When a technician releases an SFP module, something must nudge it forward before the latch drops back. That is this part's only job.

Measured from the port mouth, the module's flat rear comes to 47.5 mm at its stop, and latched it sits about 0.1 further forward. It should be pushed with 8 to 22 N when latched, evenly left and right. The seat is a plastic face at 51.1, in a groove 2.6 high that runs across a body about 13.6 wide, between walls 14.00 apart. Behind the seat, the middle 9.8 of the width is open for another 0.5. At 4.4 either side of centre, the groove has rounded flutes, 2.92 high and 0.72 wide. The part goes in from the front and must stay put without the module.

Expect 100 swaps at -55 to +105 °C. We use 960,000 a year.

Only 3.6 mm lies between seat and module, so I fold a flat strip: a back on the seat and two arms that reach forward and inward. Two equal arms push the module evenly.

The strip is stainless spring steel 301, 0.3 x 2.4. Free, it stands 4.85 high, so the module presses it in by 1.25 at its stop. I estimate 15 N there and 13.5 latched. Each arm then carries 7.5 N on a lever of 4.8, which gives 7.5 x 4.8 / 0.036 = 1000 MPa at the fold. That needs spring-hard strip, and I make the folds' inside radius 1.2, four thicknesses, across the grain. The first long module may still set it slightly.

The tips curl back so that they slide on the module. Round barbs, 3.0 high, bite 0.04 into each end of the flutes. The back can bow into the open middle.

CAD program (CadQuery, mm):

```python
"""Kick-out spring. Its back lies on y = 0, with barbs that bite into the rebate; both ends are folded forward into arms."""

import math

import cadquery as cq

KICK_T, KICK_W, KICK_L, KICK_R = 0.3, 2.4, 13.4, 1.2
KICK_FOLD, KICK_ARM, KICK_CURL, KICK_TIP = 152, 3.95, 32, 0.35
BARB_X = 4.4
BARB_D = 0.8
BARB_L = 3


def bend_end(centre, turn, radius, run=0):
    """End of a clockwise bend that has turned so far from +x, then a straight run along its tangent."""
    a = math.radians(turn)
    return (
        centre[0] + radius * math.sin(a) + run * math.cos(a),
        centre[1] + radius * math.cos(a) - run * math.sin(a),
    )


inner, outer = KICK_R, KICK_R + KICK_T
turned = KICK_FOLD + KICK_CURL
fold = (KICK_L / 2 - outer, -outer)  # bend centres
curl = bend_end(fold, KICK_FOLD, 0, KICK_ARM)

half = (
    cq.Workplane("XY")
    .moveTo(0, 0)
    .lineTo(fold[0], 0)
    .tangentArcPoint(bend_end(fold, KICK_FOLD, outer), relative=False)
    .lineTo(*bend_end(curl, KICK_FOLD, outer))
    .tangentArcPoint(bend_end(curl, turned, outer), relative=False)
    .lineTo(*bend_end(curl, turned, outer, KICK_TIP))
    .lineTo(*bend_end(curl, turned, inner, KICK_TIP))
    .lineTo(*bend_end(curl, turned, inner))
    .tangentArcPoint(bend_end(curl, KICK_FOLD, inner), relative=False)
    .lineTo(*bend_end(fold, KICK_FOLD, inner))
    .tangentArcPoint((fold[0], -KICK_T), relative=False)
    .lineTo(0, -KICK_T)
    .close()
    .extrude(KICK_W / 2, both=True)
)
barb = cq.Workplane("XZ").center(BARB_X, 0).slot2D(BARB_L, BARB_D, 90).extrude(KICK_T)
half = half.union(barb)

result = half.union(half.mirror("YZ"))
```
